At the front of a tracked patrol robot one fixed pin carries a swinging arm on its 20 mm journal and, further out, a wheel on a 15 mm seat. This ring fills the gap between them and keeps the arm on its journal. From the shoulder where the journal ends, the inner ring of the wheel's bearing (15 x 35 x 11 mm, inner ring 21.4 mm outside) starts 4 mm out. The wheel's hub starts 1 mm out, with a 35 mm recess in front of that bearing. The arm's bush has a 30 mm flange that ends within 0.4 mm of the shoulder. A screw in the pin's end clamps the whole stack with 15 kN. It is exposed to mud; 120 a year.

Two faces with different jobs set the shape. Toward the arm I want the bush's full 30 mm flange covered, so the ring is 30 mm across for its first 3 mm. The wheel's 35 mm recess still turns clear of it. Toward the bearing it may touch only the inner ring, so the last millimetre steps down to 20 mm and the outer ring runs free.

The bore is 15.1 mm, an easy slide over the seat. With its edges chamfered, the ring presses on the bearing between 16.1 and 19 mm diameter, about 80 mm². The screw's 15 kN make 188 MPa there, which S235 bears with a modest margin. It is turned and parted from bar, faced so that both sides are parallel, and zinc plated.

The model, in CadQuery:

```python
"""Thrust collar."""

import cadquery as cq

LEAD_IN = 0.5
TRACK_Y = 275
WHEEL_W = 86
WHEEL_Y = TRACK_Y - WHEEL_W / 2
BEARING_6202 = (15, 35, 11, 21.4)
BEARING_SUNK = 3
SEAT_Y = WHEEL_Y + BEARING_SUNK  # where an axle's bearing seat begins
NECK_D = 20
JOURNAL_END = WHEEL_Y - 1
ARM_BUSH = (20, 23, 11.5, 30, 1.5)  # bore, outside, length, flange, its thickness

length = SEAT_Y - JOURNAL_END
collar = (
    cq.Workplane("XY")
    .circle(ARM_BUSH[3] / 2)
    .extrude(length - 1)
    .faces(">Z")
    .workplane()
    .circle(NECK_D / 2)
    .extrude(1)
    .faces(">Z")
    .workplane()
    .hole(BEARING_6202[0] + 0.1)
    .faces("<Z or >Z")
    .edges()
    .chamfer(LEAD_IN)
)

result = collar
```
